- A two-wheeled rover's motors try to turn its body round the axle. This part trails behind and passes that torque to the ground.
- Torque: up to 1.0 N m, either way. In reverse the body swings right over, and the part must then bear on the ground with its other face.
- Datum: the axle, 50 mm above the ground.
- Mounting: the body's flat underside, 22 mm below the axle, reaching 19.5 mm behind it. Two M3 threads, 14 mm apart across the rover, lie 4.9 mm behind the axle.
- Room: up to 220 mm behind the axle, and 124 mm between the wheels.
- It slides over loose abrasive soil and stones, forward and back, without digging in.
- 10 a year. Mass behind the axle helps to hold the body upright, but the rover as a whole must stay light.

A bent leaf does this job without a hinge or a castor that dust could jam. It is laser-cut from 1.2 mm 301 spring strip and bent on 8 mm radii.

From the flat seat it slopes down at 12.4° to a rounded heel 147 mm behind the axle. The long lever keeps the ground force low: 1.0 / 0.147 = 6.8 N. The strip then rises at 45° to a crest, which becomes the skid when the body has swung over. Past the crest the tip turns down again, so each face has a rounded runner that slides both ways. The tail ends about 200 mm behind the axle.

The worst bending comes when the crest carries the load: about 1.0 N m at the screw line. Two 3.4 mm holes leave 17.2 mm of the 24 mm width there, which gives about 240 MPa, low for spring temper. Toward the heel bending falls off, so the strip narrows to 16 mm.

CAD program (FreeCAD, mm):

```python
"""Tail. A leaf of spring strip with a skid on each face. The origin lies on the ground, 50 mm under the axle; y runs backward and z up.

Going forward, the heel takes the drives' torque to the ground. In reverse the body swings over the axle until the crest lands and takes
that torque in turn, so the rover backs out of a rut with its full pull."""

import math
import FreeCAD as App
import Part
from FreeCAD import Vector

WHEEL_R = 50  # over the grousers
AXLE_Z = WHEEL_R
BODY_H = 48
BODY_RISE = 2  # middle of the body over the axle
M3_CLEAR = 3.4
SADDLE_T = 9.8
CRADLE_AXIS_Z = BODY_H / 2 - BODY_RISE
TAIL_T, TAIL_W, TAIL_NECK = 1.2, 24, 16
TAIL_BEND_R, TAIL_CORNER_R = 8, 5
TAIL_START_Y, TAIL_KNEE_Y = -1.5, 24
TAIL_DROP, SKID_RISE, SKID_L = 12.4, 45, 54  # down to the heel, and up to the crest
TIP_DROP, TIP_L = 45, 16  # past the crest, so that the tail slides both ways on either face
TAIL_WAIST = (8, 40, 20)  # the taper starts after the knee; its neck and its end lie before the heel
TAIL_SCREW_PITCH, TAIL_SCREW_Y = 14, SADDLE_T / 2


def polar(radius, degrees):
    return radius * math.cos(math.radians(degrees)), radius * math.sin(math.radians(degrees))


def bent_side(points, offset, radius):
    """Edges at an offset from a line of points whose corners are rounded to a radius."""
    def normal(direction):
        return Vector(1, 0, 0).cross(direction)

    edges = []
    last = points[0] + normal((points[1] - points[0]).normalize()) * offset
    for before, corner, after in zip(points, points[1:], points[2:]):
        d0 = (corner - before).normalize()
        d1 = (after - corner).normalize()
        half = d0.getAngle(d1) / 2
        reach = radius * math.tan(half)
        inward = (d1 - d0).normalize()
        start = corner - d0 * reach + normal(d0) * offset
        middle = corner + inward * (radius / math.cos(half) - radius) + normal((d0 + d1).normalize()) * offset
        end = corner + d1 * reach + normal(d1) * offset
        edges += [Part.LineSegment(last, start).toShape(), Part.Arc(start, middle, end).toShape()]
        last = end
    tip = points[-1] + normal((points[-1] - points[-2]).normalize()) * offset
    edges.append(Part.LineSegment(last, tip).toShape())
    return edges, points[0] + normal((points[1] - points[0]).normalize()) * offset, tip


def bent_strip(line, width, thickness, radius):
    """A strip along x, bent along a line of (y, z) points."""
    points = [Vector(-width / 2, y, z) for y, z in line]
    lower, lower_start, lower_end = bent_side(points, -thickness / 2, radius + thickness / 2)
    upper, upper_start, upper_end = bent_side(points, thickness / 2, radius + thickness / 2)
    end = Part.LineSegment(lower_end, upper_end).toShape()
    start = Part.LineSegment(upper_start, lower_start).toShape()
    profile = Part.Wire(lower + [end] + upper[::-1] + [start])
    return Part.Face(profile).extrude(Vector(width, 0, 0))


def tail_line():
    """Middle of the tail's thickness (y, z): seat under the body, knee, heel, crest and tip. The heel rests on the ground."""
    radius = TAIL_BEND_R + TAIL_T / 2
    seat = AXLE_Z - CRADLE_AXIS_Z - TAIL_T / 2
    heel = radius + TAIL_T / 2 - radius * math.cos(math.radians(SKID_RISE - TAIL_DROP) / 2) / math.cos(math.radians(SKID_RISE + TAIL_DROP) / 2)
    line = [(TAIL_START_Y, seat), (TAIL_KNEE_Y, seat), (TAIL_KNEE_Y + (seat - heel) / math.tan(math.radians(TAIL_DROP)), heel)]
    for back, up in (polar(SKID_L, SKID_RISE), polar(TIP_L, -TIP_DROP)):
        line.append((line[-1][0] + back, line[-1][1] + up))
    return line


def tail_waist():
    """What is cut from both edges of the tail's slope; y runs down it from the knee."""
    start, neck, end = TAIL_WAIST
    slope = math.dist(*tail_line()[1:3])
    outline = [(TAIL_W / 2, start), (TAIL_W, start), (TAIL_W, slope - end), (TAIL_W / 2, slope - end), (TAIL_NECK / 2, slope - neck)]
    points = [Vector(x, y, -TAIL_T) for x, y in outline]
    waist = Part.Face(Part.makePolygon(points + points[:1])).extrude(Vector(0, 0, 2 * TAIL_T))
    waist = waist.makeFillet(2 * TAIL_CORNER_R, [e for e in waist.Edges if abs(e.CenterOfMass.x - TAIL_NECK / 2) < 1e-6])
    return Part.makeCompound([waist, waist.mirror(Vector(0, 0, 0), Vector(1, 0, 0))])


line = tail_line()
slope = App.Placement(Vector(0, *line[1]), App.Rotation(Vector(1, 0, 0), -TAIL_DROP))
tail = bent_strip(line, TAIL_W, TAIL_T, TAIL_BEND_R)
corners = [e for e in tail.Edges if abs(e.Length - TAIL_T) < 1e-6 and not line[0][0] + 1 < e.CenterOfMass.y < line[-1][0] - 1]
tail = tail.makeFillet(TAIL_CORNER_R, corners)
tail = tail.cut(tail_waist().transformed(slope.toMatrix()))
for x in (-TAIL_SCREW_PITCH / 2, TAIL_SCREW_PITCH / 2):
    tail = tail.cut(Part.makeCylinder(M3_CLEAR / 2, 2 * TAIL_T, Vector(x, TAIL_SCREW_Y, line[0][1] - TAIL_T)))

result = tail.removeSplitter()
Part.show(result)
```
